At the free end of a ball screw a loose plastic ring runs on a journal. Something must keep it there. Datum: the small shoulder at the journal's end.

- Journal: 7.9 mm. Ahead of it the screw has an M6 thread, with a 2 mm relief next to the shoulder, and ends 9 mm from the datum.
- Ring: 8 mm bore, 17.6 mm outside.
- A hollow rod with an 18 mm bore slides over the whole end; it must not be touched, and air must get past.
- Free room ahead: 25 mm from the datum.
- The screw reverses at up to 3,000 rpm.
- Fitted and removed with an open spanner.
- 600 a year.

This is in effect a round nut that seats on the shoulder, so the ring behind it keeps its end float. It is a quick bar job on the lathe, hence free-cutting steel.

The 17 mm outside covers the ring's bore amply and leaves 0.5 mm all round in the rod, which is also the air's way past. At 8 mm long, less the screw's 2 mm relief, it has 6 mm of thread engaged, one full diameter. The screw's end shows by 1 mm.

Two flats, 14 mm across, are milled over the front 3 mm only. The spanner reaches them from the front, and the rest stays round. Both outer edges have 0.3 mm chamfers. Thread locker holds it against the reversals.

The model, in build123d:

```python
"""Folded end stop."""

from math import atan, degrees, sqrt
from types import SimpleNamespace as Sizes
from build123d import *

MOTOR_100 = Sizes(
    watts=100, grams=(330, 120), screw_long=12, frame=48, corner=2, flange=5, length=68, cap=56, flat=30, core=47, bolt_circle=57,  # wider than a 40 frame, which its housing also takes
    pilot=30, pilot_high=2.5, shaft=8, shaft_long=25, key=None,  # pilot and shaft of the standard 100 W servo face
    nozzle=10, nozzle_long=6.5, cable=4.5,
    power=Sizes(wide=20, long=13, high=10, corner=2, x=0, z=-42, ear_at=0, ear_long=7, nozzle_at=5.5, screw=12),
    encoder=Sizes(wide=16, long=7, high=12, corner=1, x=-8, ear_at=0, ear_long=7, nozzle_at=5.5, screw=12))
MOTOR_400 = Sizes(
    watts=400, grams=(850, 300), screw_long=20, frame=60, corner=3, flange=7, length=96, cap=78, flat=38, core=62, bolt_circle=70,
    pilot=50, pilot_high=3, shaft=14, shaft_long=30, key=(5, 14, 3),  # 60 frame servo face, DIN 6885 key
    nozzle=12, nozzle_long=5, cable=6,
    power=Sizes(wide=26, long=20, high=13, corner=3, x=0, z=-60, ear_at=4, ear_long=12, nozzle_at=10, screw=12),
    encoder=Sizes(wide=22, long=11, high=17, corner=1, x=-10, ear_at=0, ear_long=7, nozzle_at=11.5, screw=16))
SMALL_BUMPER, MIDDLE_BUMPER, LARGE_BUMPER = (21, 14), (26, 21), (33, 26)  # seat and bore
INLINE = Sizes(
    name="Inline", motor=MOTOR_100, stroke=200, thrust=420, side_load=10,
    width=44, corner=3.5, length=310, slot_at=7.5, groove_at=15,
    bolt_square=32.5,
    front=15, boss=32, boss_high=8, rear=33, rod=20, stand_out=20, key_angle=180, key_screws=2,
    tip_thread=10, tip_deep=20,  # female M10x1.25, the rod thread size of ISO 15552 size 32
    bore=32, rod_bore=14, rod_thread=18, tip_stub=16,
    screw=12, lead=4, nut=22, journal=8, drive_end=6, drive_long=8.5,
    bearing=(8, 22, 7), bearing_name="708A", bearing_front=-0.5, shoulder=18.5, collar=5, collars=1,
    locknut=(16, 14, 6.5), thread_out=0.5, gland_thread=26, seal=18, bush=(23, 20), wiper=26,
    magnet_seat=25, stop=(13, 11), rear_bumper=SMALL_BUMPER, front_bumper=MIDDLE_BUMPER)
FOLDED = Sizes(
    name="Folded", motor=MOTOR_400, stroke=300, thrust=1200, side_load=20,
    width=52, corner=4, length=410, slot_at=8.5, groove_at=17.5,
    bolt_square=38,
    front=18, boss=40, boss_high=10, rear=35, rod=25, stand_out=25, key_angle=270, key_screws=3,
    tip_thread=12, tip_deep=22,  # female M12x1.25, the rod thread size of ISO 15552 size 40
    bore=40, rod_bore=18, rod_thread=22, tip_stub=20,
    screw=16, lead=5, nut=28, journal=12, drive_end=10, drive_long=19,
    bearing=(12, 32, 10), bearing_name="7201B", bearing_front=-10, shoulder=27, collar=7, collars=2,
    locknut=(22, 19, 8), thread_out=1, gland_thread=36, seal=24, bush=(28, 25), wiper=32,
    magnet_seat=32, stop=(17, 14), rear_bumper=MIDDLE_BUMPER, front_bumper=LARGE_BUMPER)
INLINE_AT, INLINE_YAW = (110, -128), 3.5
EDGE = 0.3
RUN_PLAY = 0.2
LOCKNUT_NOSE = 1
SPIGOT = 8
MOUTH_STEP = 1
KEY_HIGH = 5
KEY_SUNK = 2
KEY_SCREW_IN = 12
GREASE_AT = 20
BUMPER, BUMPER_SUNK, SPARE = 4, 2, 5
RECESS_DEEP = 2
PISTON = 80
BAND_THICK = 1.5
ROD_PILOT = 14
ROD_THREAD_LONG = 24
TIP_HEAD = 1.5
RING_IN = 30
RING_LONG = 10
STOP_THREAD, STOP_LONG, STOP_FLATS_HIGH = 6, 8, 3
NECK_LONG = 20
MOUNT_FLANGE = 10
CENTRES = 67.5
PISTON_AT = SPIGOT + BUMPER - BUMPER_SUNK + SPARE
ROD_AT = PISTON_AT + PISTON - ROD_PILOT - ROD_THREAD_LONG
HOUSING_LONG = RECESS_DEEP + NECK_LONG + MOUNT_FLANGE


def corners(wide, high=None, y=0):
    """Four places on a rectangle."""
    return [(i * wide / 2, y + j * (high or wide) / 2) for i, j in ((1, 1), (-1, 1), (-1, -1), (1, -1))]


for s in (INLINE, FOLDED):
    s.bolts = corners(s.bolt_square)
    s.motor.bolts = corners(s.motor.bolt_circle / sqrt(2))
    s.motor.encoder.z = s.motor.encoder.long / 2 - s.motor.length
    s.motor.plugs = {"power": s.motor.power, "encoder": s.motor.encoder}
    s.mouth = s.bore + MOUTH_STEP
    s.key_back = s.bore / 2 + KEY_SUNK
    s.key_face = s.key_back - KEY_HIGH
    s.key_holes = [KEY_SCREW_IN + k * (s.length - 2 * KEY_SCREW_IN) / (s.key_screws - 1) for k in range(s.key_screws)]
    s.nose = s.front + s.boss_high
    s.tip_at = s.length + s.nose + s.stand_out
    s.rod_long = s.tip_at - TIP_HEAD - ROD_AT
    s.band_root = s.bore - 2 * BAND_THICK
    s.port_at = PISTON_AT + GREASE_AT + s.stroke / 2
    s.bearing_back = s.bearing_front - 2 * s.bearing[2]
    s.locknut_at = s.bearing_back - (s.collars - 1) * s.collar - s.locknut[2]
    s.locknut_body = s.locknut[2] - LOCKNUT_NOSE
    s.drive_shoulder = s.locknut_at - s.thread_out
    s.screw_end = s.drive_shoulder - s.drive_long
    s.ring_at = s.length - RING_IN
    s.stop_at = s.ring_at + RING_LONG + RUN_PLAY
    s.grub_at = s.locknut_at + s.locknut_body / 2
HOUSING_AT = RECESS_DEEP - INLINE.rear - HOUSING_LONG


def boss(d, z0, z1, at=((0, 0),), mode=Mode.ADD):
    """A round step from z0 to z1, at each place."""
    with Locations(*[(x, y, (z0 + z1) / 2) for x, y in at]):
        Cylinder(d / 2, abs(z1 - z0), mode=mode)


def bore(d, z0, z1, at=((0, 0),)):
    boss(d, z0, z1, at, Mode.SUBTRACT)


def slab(x0, x1, y0, y1, z0, z1, mode=Mode.ADD):
    with Locations(((x0 + x1) / 2, (y0 + y1) / 2, (z0 + z1) / 2)):
        Box(abs(x1 - x0), abs(y1 - y0), abs(z1 - z0), mode=mode)


def rims(piece, *spots):
    """The round edges with these (diameter, z)."""
    circles = piece.edges().filter_by(GeomType.CIRCLE)
    return [e for e in circles if any(abs(2 * e.radius - d) < 1e-3 and abs(e.arc_center.Z - z) < 1e-3 and abs(e.normal().Z) > 0.99 for d, z in spots)]


INLINE_SPAN = INLINE.length + INLINE.front + INLINE.rear + NECK_LONG
INLINE_SLOPE = (MOTOR_100.frame - INLINE.width) / 2 / INLINE_SPAN
INLINE.frame = (Pos(*INLINE_AT, INLINE.width / 2 + INLINE_SLOPE * (INLINE.length + INLINE.front))
                * Rot(0, 0, INLINE_YAW) * Rot(0, degrees(atan(INLINE_SLOPE)), 0) * Plane.YZ.location)
FOLDED.frame = Pos(0, 0, FOLDED.width / 2) * Plane.YZ.location
INLINE.motor_at = INLINE.frame * Pos(0, 0, HOUSING_AT)
FOLDED.motor_at = FOLDED.frame * Pos(0, CENTRES, -FOLDED.rear) * Rot(0, 180, 0)
F = FOLDED
s = F

outside, flats = s.stop
with BuildPart() as stop:
    boss(outside, 0, STOP_LONG)
    bore(STOP_THREAD, 0, STOP_LONG)
    chamfer(rims(stop, (outside, 0), (outside, STOP_LONG)), EDGE)
    for side in (1, -1):
        slab(side * flats / 2, side * outside, -outside, outside, STOP_LONG - STOP_FLATS_HIGH, STOP_LONG, Mode.SUBTRACT)

result = stop.part
```
